To get a cleaning robot out of a pool, the attendant draws in its floating cable until a handle arrives, then hauls on that.

- The pull goes from the hand into two 5 mm cords that run to the robot, one on each side of the cable. It is 450 N while the robot is full of water. The handle can swing into line with the pull.
- A clamp on the cable locates the handle but does not carry this pull. It is 74 mm long and 28 mm thick, and has two bolt holes 48 mm apart across its thickness. The M5 bolts are 55 mm long, and their lock nuts are 6.2 mm high.
- Room for a gloved hand: at least 115 × 45 mm.
- Floats at the surface in sun and chlorine; no sharp edges.
- 2,000 a year.

A closed frame, 96 × 168 mm, can be grabbed on the long side away from the clamp. Its window of 58 × 130 mm takes a gloved hand there, even beside the nuts. The short sides are only 58 mm long inside, and take a few fingers but not a hand.

The bolts limit the bar: 55 − 28 − 6.2 leaves 20.8 mm, so it is 19 mm wide. It is 18 mm thick, moulded in PP as a channel with 3 mm walls, which keeps it light and free of sinks. The front edges are rounded by 4 mm. The fingers also close on the 3 mm rims of the open back and on the ends of the ribs 1 mm below them. Left square, these would press sharp edges into the hand under 450 N, so both edges of each rim are rounded by 1 mm, and those of each rib's end by 0.5 mm. The mould parts 1 mm in from the back, where the outer roundings end.

With 450 N spread over a 90 mm hand and a span of 149 mm, the bar bends with 11.7 N m. Its section modulus, less what draft and rounding take, is about 710 mm³, so the stress is 16 MPa, about half of PP's yield. A pull square to the frame loads the open channel harder and is to be tested.

The cords pass through 6 mm holes in two corners, 146 mm apart. Ribs beside each bolt keep the channel from being squeezed.

The model, in FreeCAD:

```python
"""Handle."""

import math
import FreeCAD as App
import Part
from FreeCAD import Vector

DRAFT = 0.75
X = Vector(1, 0, 0)
Z = Vector(0, 0, 1)
SIDES = (-1, 1)
HANDLE_HALF = (48, 84)
HANDLE_BAR = 19
HANDLE_THICK = 18
CLAMP_SCREW = 24


def slope(angle):
    return math.tan(math.radians(angle))


def rod(d, length, at=(0, 0, 0), way=Z):
    return Part.makeCylinder(d / 2, length, Vector(*at), way)


def contour(outline, inset=0.0, z=0.0):
    """A rounded rectangle (half_u, half_v, radius) about the origin, moved inward by inset."""
    u, v, r = [size - inset for size in outline]
    k = r * (1 - math.sqrt(0.5))  # from the sharp corner to the middle of its arc, along u and v
    edges = [
        Part.LineSegment(Vector(r - u, -v, z), Vector(u - r, -v, z)),
        Part.Arc(Vector(u - r, -v, z), Vector(u - k, k - v, z), Vector(u, r - v, z)),
        Part.LineSegment(Vector(u, r - v, z), Vector(u, v - r, z)),
        Part.Arc(Vector(u, v - r, z), Vector(u - k, v - k, z), Vector(u - r, v, z)),
        Part.LineSegment(Vector(u - r, v, z), Vector(r - u, v, z)),
        Part.Arc(Vector(r - u, v, z), Vector(k - u, v - k, z), Vector(-u, v - r, z)),
        Part.LineSegment(Vector(-u, v - r, z), Vector(-u, r - v, z)),
        Part.Arc(Vector(-u, r - v, z), Vector(k - u, k - v, z), Vector(r - u, -v, z)),
    ]
    return Part.Wire([edge.toShape() for edge in edges])


def drafted(outline, start, end, draft=DRAFT, inset=0.0):
    """An outline carried from one level to another, narrowing by the draft."""
    ends = [contour(outline, inset, start), contour(outline, inset + abs(end - start) * slope(draft), end)]
    return Part.makeLoft(ends, True, True)


def edges_at(shape, z):
    return [e for e in shape.Edges if abs(e.CenterOfMass.z - z) < 1e-4]


def make_rib(x, y):
    """A rib across the bar at x, with its free edge rounded."""
    profile = [(-1.08, half - 2), (-0.94, 1 - half), (0.94, 1 - half), (1.08, half - 2)]
    points = [Vector(x - 8, y + u, z) for u, z in profile]
    rib = Part.Face(Part.makePolygon(points + points[:1])).extrude(X * 16)
    return rib.makeFillet(0.5, [e for e in rib.Edges if e.BoundBox.XLength > 15 and e.CenterOfMass.z < 0])


HANDLE_FRAME = (HANDLE_HALF[0], HANDLE_HALF[1], 12)
HANDLE_WINDOW = (HANDLE_HALF[0] - HANDLE_BAR, HANDLE_HALF[1] - HANDLE_BAR, 6)

frame, window, half = HANDLE_FRAME, HANDLE_WINDOW, HANDLE_THICK / 2
handle = drafted(frame, -half, half).cut(drafted(window, -half, half, -DRAFT))
handle = handle.makeFillet(4, edges_at(handle, half))
channel = drafted(frame, -half, half - 3, inset=3).cut(drafted(window, -half, half - 3, -DRAFT, -3))
handle = handle.cut(channel)
handle = handle.makeFillet(1, edges_at(handle, -half))  # the rims of the open back, on which the fingers close

# Ribs with rounded ends, rooted in the channel's walls and front
bar = HANDLE_HALF[0] - HANDLE_BAR / 2
ribs = [
    make_rib(x, y)
    for x in (-bar, bar)
    for end in SIDES
    for y in (end * (CLAMP_SCREW - 6), end * (CLAMP_SCREW + 6), end * 55)
]
handle = handle.multiFuse(ribs).removeSplitter()

for end in SIDES:
    handle = handle.cut(rod(5.5, HANDLE_BAR + 2, (-HANDLE_HALF[0] - 1, end * CLAMP_SCREW, 0), X))
    handle = handle.cut(rod(6, 20, (11 - HANDLE_HALF[0], end * (HANDLE_HALF[1] - 11), -10)))

result = handle
Part.show(result)
```
